An equipment tray slides into a tubular hull from behind, on one rail under each side. Distances run forward from the bulkhead on which the rail must butt; heights are from the hull's axis.

- Tray underside: 21 mm below the axis, 723 mm long over its end tabs, but only from 9 to 714 where the rail lies. M4 screws, 68 mm off the centre line, at 45, 205, 365, 525 and 685, reach 9 mm below it.
- The hull carries the rail only on anodised aluminium rings of 182 mm bore, at 58–72, 198–212, 337–369, 418–432, 472–486 and 632–646.
- Bore 176 mm up to 28 and beyond 713.
- Battery straps reach 63.5 mm from the centre line.
- Load: half of 10 kg, slid in without grease near cables.
- Dry air; 120 a year.

Acetal slides on anodised aluminium without grease, and an 8 mm sheet can be routed to outline in one set-up. Centred on the screws, it spans 64 to 72 mm from the centre line, just clear of the straps.

The lower edge is 55.3 mm below the axis, which puts the outer corner 0.2 mm inside the rings' bore. At both ends the edge steps up to 49.2 mm for the 176 mm bores. Ramps 15 mm long lead from one height to the other, so no ring catches the rail on its way in.

At 722 mm long it spans all six rings once it is home, and its square rear end butts on the bulkhead.

Eight slots, 62 by 18 mm, take out about 95 g. They leave 8 mm above and below, and solid webs where the M4 threads enter the top edge.

The model, in CadQuery:

```python
"""Runner. y runs aft from the hull's nose, with the bulkhead at y = 895; z is the height from the hull's axis; x = 0 is the rail's own mid-plane, 68 off the centre line."""

import math
import cadquery as cq

PITCH = {3: 0.5, 4: 0.7, 5: 0.8, 6: 1.0, 10: 1.5, 12: 1.75}
DRILL_POINT = 0.3  # height of a 118 degree point, in diameters


def tapped(size, length):
    """A thread for a screw that reaches `length` below the mouth."""
    pitch = PITCH[size]
    return size - pitch, round(length + 3.1 * pitch, 1), size, round(length + 1.55 * pitch, 2)


RIB_R = 91  # bore radius of the ring frames that carry the rail
JOINT_R = 88
NOSE_SEAM, HULL_END = 183, 905
LONG_SPIGOT = 38
BULKHEAD_TIP = HULL_END - LONG_SPIGOT
BULKHEAD_FACE = 895
TRAY_TOP = -18
TRAY_T = 3
TRAY_FROM = 172
TRAY_UNDER = TRAY_TOP - TRAY_T
RING_R = JOINT_R - 0.3
RUNNER_X, RUNNER_T, RUNNER_FROM, RUNNER_RAMP, RUNNER_CHORD, RUNNER_WINDOW = 68, 8, TRAY_FROM + 1, 15, 8, 62
RUNNER_LOW, RUNNER_ENDS = (-math.sqrt(r**2 - (RUNNER_X + RUNNER_T / 2) ** 2) for r in (RIB_R - 0.2, RING_R - 0.5))
RUNNER_SCREW_Y = range(210, 851, 160)


def cutter(d, depth, tap, tap_depth):
    """The room that a hole takes, from its mouth toward -z."""
    r = d / 2
    points = [
        (0, 0),
        (tap / 2, 0),
        (tap / 2, -tap_depth),
        (r, -tap_depth),
        (r, -depth),
        (0, -depth - DRILL_POINT * d),
    ]
    return cq.Workplane("XZ").polyline(points).close().revolve(360, (0, 0), (0, 1))


# The ends are set back for the narrower bores of the joints.
front, rear = NOSE_SEAM + 7, BULKHEAD_TIP - 2
runner = (
    cq.Workplane("YZ")
    .polyline([
        (RUNNER_FROM, TRAY_UNDER),
        (RUNNER_FROM, RUNNER_ENDS),
        (front, RUNNER_ENDS),
        (front + RUNNER_RAMP, RUNNER_LOW),
        (rear - RUNNER_RAMP, RUNNER_LOW),
        (rear, RUNNER_ENDS),
        (BULKHEAD_FACE, RUNNER_ENDS),
        (BULKHEAD_FACE, TRAY_UNDER),
    ])
    .close()
    .extrude(RUNNER_T / 2, both=True)
    .edges("|X")
    .edges(cq.selectors.BoxSelector((-1, front - 1, RUNNER_ENDS - 1), (1, rear + 1, RUNNER_ENDS + 1)))
    .fillet(10)
)

window_pitch = RUNNER_WINDOW + 2 * RUNNER_CHORD
windows = (
    cq.Workplane("YZ")
    .pushPoints([
        (y + RUNNER_SCREW_Y.step / 2 + side * window_pitch / 2, (TRAY_UNDER + RUNNER_LOW) / 2)
        for y in RUNNER_SCREW_Y[:-1]
        for side in (-1, 1)
    ])
    .slot2D(RUNNER_WINDOW, TRAY_UNDER - RUNNER_LOW - 2 * RUNNER_CHORD)
    .extrude(RUNNER_T, both=True)
)
runner = runner.cut(windows)

screw_hole = cutter(*tapped(4, 9))
for y in RUNNER_SCREW_Y:
    runner = runner.cut(screw_hole.translate((0, y, TRAY_UNDER)))

result = runner
```
